- Lid of the rear housing on a laboratory robot; it also holds the status lamp that shows through its front.
- Datum: x from machine centre, y rearward from the robot's front panel, z from the bench.
- Side frames: tops at z = 868.5, outer faces x = ±650, M4 threads at x = ±645, y = 540 and 730.
- Rear wall: its top edge is also at z = 868.5, its outer face at y = 764.5.
- Housing front: y = 500.
- Lamp: a bar 520 x 20 x 26 mm hanging under the lid, centred on y = 515, with M3 threads in its top at x = ±190.
- Lamp lens: at least 530 mm wide and 18 mm high, glued to the front, centred on z = 850.
- A bracket on the moving arm passes under the front edge, up to z = 829.
- Load: a hand wiping it with 70% ethanol.
- 300 a year.

The lid rests on the frames at both ends and on the rear wall's edge, but its front edge spans 1,280 mm with nothing under it. I therefore bend the front down into a 38 mm lip. The lip stiffens that edge and gives the lamp a face to shine through. It ends at z = 832, so the arm's bracket passes 3 mm below.

It is 1.5 mm steel, laser-cut, with a single bend and painted. The rear edge stays flat and finishes flush with the wall's outer face.

The lamp window is 510 x 10 mm with rounded corners. The lens is 18 mm high, so 4 mm of metal remains above and below the window for the glue.

Two 3.4 mm holes in the top hold the lamp from above, just behind the lip. Four 4.5 mm holes take the screws into the frames. All six screws can be reached from above.

CAD program (build123d, mm):

```python
"""Top cover."""

from build123d import *

UP = Vector(0, 0, 1)
SIDES = (-1, 1)
CUT = Mode.SUBTRACT
CLEAR = {2: 2.4, 2.5: 2.9, 3: 3.4, 4: 4.5, 5: 5.5}
INNER = 640
FRAME_T = 10
SKIN = 1.5
OUTER = INNER + FRAME_T
TOP = 870
HOUSE_Y, REAR_Y = 500, 763
TOP_Y = (540, 730)
LAMP_Y, LAMP_Z, LAMP_HOLES = 515, 850, [(-190, 0), (190, 0)]


def aim(point, normal, x_dir=None):
    return Plane(origin=point, x_dir=x_dir, z_dir=normal).location


def on_z(z, points, about=(0, 0)):
    return [(x + about[0], y + about[1], z) for x, y in points]


def prism(plane, outline, amount, radius=0, mode=Mode.ADD):
    with BuildSketch(plane) as sketch:
        Polygon(*outline, align=None)
        if radius:
            fillet(sketch.vertices(), radius)
    extrude(sketch.sketch, amount, dir=plane.z_dir, mode=mode)


def corners(us, vs):
    return [(us[0], vs[0]), (us[1], vs[0]), (us[1], vs[1]), (us[0], vs[1])]


def bent(plane, path, t, span):
    """Sheet along a middle line, with an inside radius of one thickness."""
    with BuildSketch(plane.offset(span[0])) as sketch:
        with BuildLine():
            FilletPolyline(*path, radius=1.5 * t)
        trace(line_width=t)
    extrude(sketch.sketch, span[1] - span[0], dir=plane.z_dir)


def drill(d, depth, normal, points):
    with Locations(*[aim(p, normal) for p in points]):
        Cylinder(d / 2, depth, align=(Align.CENTER, Align.CENTER, Align.MAX), mode=CUT)


t = SKIN / 2
with BuildPart() as p:
    bent(Plane.YZ, [(HOUSE_Y + t, 832), (HOUSE_Y + t, TOP - t), (REAR_Y + SKIN, TOP - t)], SKIN, (-OUTER, OUTER))
    prism(Plane.XZ.offset(-HOUSE_Y), corners((-255, 255), (LAMP_Z - 5, LAMP_Z + 5)), -SKIN, 2, CUT)
    drill(CLEAR[4], SKIN, UP, [(s * (INNER + FRAME_T / 2), y, TOP) for s in SIDES for y in TOP_Y])
    drill(CLEAR[3], SKIN, UP, on_z(TOP, LAMP_HOLES, (0, LAMP_Y)))

result = p.part
```
